Design the housing that tilts in a robot's forearm fork and carries the turning tool flange. All sizes are from the wrist centre, where the level tilt axis meets the flange's axis, which points down.

- Fork, seen from the front: inner faces 98 mm apart.
- Left pivot: 54 mm spigot ending at 45, eight M5 on a 24 mm circle. It brings 74 N m.
- Right pivot: 50 mm spigot, flange face at 47, twelve M3 on an 80 mm circle. A 48 mm bevel pinion reaches in through it, its teeth ending at 27.7 and its shaft at 29.
- Below: bevel wheel 74 mm across, 16 to 55 down; roller bearing 80 x 13 mm, 66 to 79 down; cap face 88 down, eight M3 on an 87 mm circle.
- Shaft seal 52 x 4 mm, 11 to 15 down, round a 45 mm spindle.
- A 16 mm torch cable and a 3 mm lead come from behind, cross the tilt axis and drop through the spindle.

The gears run in grease. 300 a year.

The cable and the gears both want the centre, so I split the body by height. Above a deck 7 mm below the centre, a slot 49.5 mm wide runs from back to front and is open at the top. Cable and lead bend through it freely. Below the deck is a closed gear room, 76 mm across.

The slot is off centre, from 29 mm left to 20.5 mm right. The left wall is then 16 mm thick, enough for M5 threads 12.5 mm deep. Their pilot holes, 14.1 mm deep, must be finished with a flat-bottomed drill: an ordinary point would end 0.2 mm from the cast slot and could break through. On the right, 6.5 mm of metal parts the slot from the pinion's 50 mm bore, and 5.5 mm at the bore's front and back edges, as the slot flares. The thinnest spot is beside the shaft seal: 1 mm between its seat and the bore's floor, which bears only the seal's press fit.

The body is 94 mm wide, 2 mm clear of the fork on each side. The bearing's seat and both pivot registers are H7 and held to one another within 0.03 mm, since they set the bevel mesh. Two M6 ports take grease.

A356-T6 keeps the arm's end light. Sand casting with a core forms slot and room at little tooling cost for 300 a year; the seats are then machined.

CAD program (CadQuery, mm):

```python
"""Wrist body."""

import math
import cadquery as cq

LEAD = 0.5  # lead-in chamfer of seats and spigots
PITCH = {3: 0.5, 5: 0.8}
GLAND_WIDTH, GLAND_DEPTH = 2.75, 1.55  # O-rings and their glands
ZERO_PIN = 4  # each joint has a reamed hole in either link, for the two pins of the gauge that sets its zero
DRILL_POINT = 0.3  # of a 118 degree drill, in diameters


def tap_circle(part, plane, origin, across, count, size, depth):
    """A bolt circle of blind threads; it straddles its axes. A blind thread is drilled two pitches deeper than it is tapped."""
    return (
        part.copyWorkplane(cq.Workplane(plane, origin=origin))
        .polarArray(across / 2, 180 / count, 360, count)
        .cboreHole(size - PITCH[size], size, depth, depth + 2 * PITCH[size], clean=False)
    )


def zero_hole(depth=6):
    """The reamer and its drill, with the hole's depth measured from z = 0."""
    r = ZERO_PIN / 2
    return (
        cq.Workplane("XZ")
        .polyline([(0, 1), (r, 1), (r, -depth), (0, -depth - DRILL_POINT * ZERO_PIN)])
        .close()
        .revolve(360, (0, 0, 0), (0, 1, 0))
    )


def spun(profile, plane):
    """The body of a profile (radius, level) about the plane's own y axis."""
    return cq.Workplane(plane).polyline(profile).close().revolve(360, (0, 0, 0), (0, 1, 0))


NEAR_TRUNNION_FROM = 45
NEAR_TRUNNION_SPIGOT = 54
WRIST_SIDE, WRIST_BARREL, WRIST_HOUSING, WRIST_END = 46, 45, 47, -88
CABLE_SLOT, WRIST_DECK = (-29, 20.5), -7
J6_BEARING = (50, 80, 13)  # crossed rollers
J6_BEARING_LEVEL = WRIST_END + 9
PINION_ROOM = 50
GEAR_ROOM_ROOF, TOP_SEAL, WRIST_PORT = -15, (45, 52, 4), 6

# barrel across the wrist, and the housing below it with a rounded shoulder
side = WRIST_SIDE + 4
barrel = spun([(0, -side), (WRIST_BARREL, -side), (WRIST_BARREL, side), (0, side)], "XY")

shoulder, neck, top = -30, 40, WRIST_DECK - 1
bend = math.atan2(WRIST_HOUSING - neck, top - shoulder)
reach = 40 * math.tan(bend / 2)
housing = (
    cq.Workplane("XZ")
    .moveTo(0, WRIST_END)
    .lineTo(WRIST_HOUSING, WRIST_END)
    .lineTo(WRIST_HOUSING, shoulder - reach)
    .tangentArcPoint(
        (WRIST_HOUSING - reach * math.sin(bend), shoulder + reach * math.cos(bend)), relative=False
    )
    .lineTo(neck, top)
    .lineTo(0, top)
    .close()
    .revolve(360, (0, 0, 0), (0, 1, 0))
)

# cable slot, wider towards both mouths
width, height = CABLE_SLOT[1] - CABLE_SLOT[0], 70 - WRIST_DECK
waist = cq.Sketch().rect(width, height).vertices().fillet(5)
mouth = cq.Sketch().rect(width + 4, height + 4).vertices().fillet(7)
cable_slot = (
    cq.Workplane("YZ", origin=(-50, sum(CABLE_SLOT) / 2, (70 + WRIST_DECK) / 2))
    .placeSketch(
        mouth,
        waist.moved(cq.Location((0, 0, 50))),
        mouth.moved(cq.Location((0, 0, 100))),
    )
    .loft(ruled=True)
)

wrist = barrel.union(housing).cut(cable_slot)

# J6 bearing's seat, gear room, top seal's seat and way for the spindle
bearing_r, seal_r, way_r = J6_BEARING[1] / 2, TOP_SEAL[1] / 2, (TOP_SEAL[0] + 1) / 2
bearing_top = J6_BEARING_LEVEL + J6_BEARING[2]
seal_top = GEAR_ROOM_ROOF + TOP_SEAL[2]
j6_bore = spun(
    [
        (0, WRIST_END),
        (bearing_r + LEAD, WRIST_END),
        (bearing_r, WRIST_END + LEAD),
        (bearing_r, bearing_top),
        (38, bearing_top),
        (38, GEAR_ROOM_ROOF),
        (seal_r + 0.3, GEAR_ROOM_ROOF),
        (seal_r, GEAR_ROOM_ROOF + 0.3),
        (seal_r, seal_top),
        (way_r, seal_top),
        (way_r, WRIST_DECK + 1),
        (0, WRIST_DECK + 1),
    ],
    "XZ",
)
wrist = wrist.cut(j6_bore)

# bearing cap screws
wrist = tap_circle(wrist, "YX", (0, 0, WRIST_END), 87, 8, 3, 11)

# J5 side and near trunnion's register
face = WRIST_SIDE + 1
spigot_r = NEAR_TRUNNION_SPIGOT / 2
j5_side = spun(
    [
        (0, -face - 4),
        (49, -face - 4),
        (49, -face),
        (spigot_r + LEAD, -face),
        (spigot_r, -face + LEAD),
        (spigot_r, -NEAR_TRUNNION_FROM),
        (0, -NEAR_TRUNNION_FROM),
    ],
    "XY",
)
wrist = wrist.cut(j5_side, clean=False)

# J5 output screws
wrist = tap_circle(wrist, "XZ", (0, -NEAR_TRUNNION_FROM, 0), 24, 8, 5, 12.5)

# J6 side and far trunnion's register, with an O-ring's gland at its mouth
room_r = PINION_ROOM / 2
gland_floor = face - GLAND_DEPTH
j6_side = spun(
    [
        (0, face + 4),
        (49, face + 4),
        (49, face),
        (room_r + GLAND_WIDTH, face),
        (room_r + GLAND_WIDTH, gland_floor),
        (room_r + 0.3, gland_floor),
        (room_r, gland_floor - 0.3),
        (room_r, CABLE_SLOT[1] + 6.5),
        (0, CABLE_SLOT[1] + 6.5),
    ],
    "XY",
)
wrist = wrist.cut(j6_side, clean=False)

# far trunnion screws
wrist = tap_circle(wrist, "ZX", (0, face, 0), 80, 12, 3, 7)

# grease ports
wrist = (
    wrist.copyWorkplane(cq.Workplane("ZY", origin=(-WRIST_HOUSING - 1, 0, 0)))
    .pushPoints([(-40, 0), (-58, 0)])
    .hole(WRIST_PORT, 11, clean=False)
)

# zero holes
wrist = wrist.cut(
    zero_hole(4).rotate((0, 0, 0), (0, 1, 0), -90).translate((-WRIST_HOUSING, 0, -72)),
    clean=False,
)
wrist = wrist.cut(zero_hole().translate((0, 34, WRIST_BARREL)), clean=False)

result = wrist
```
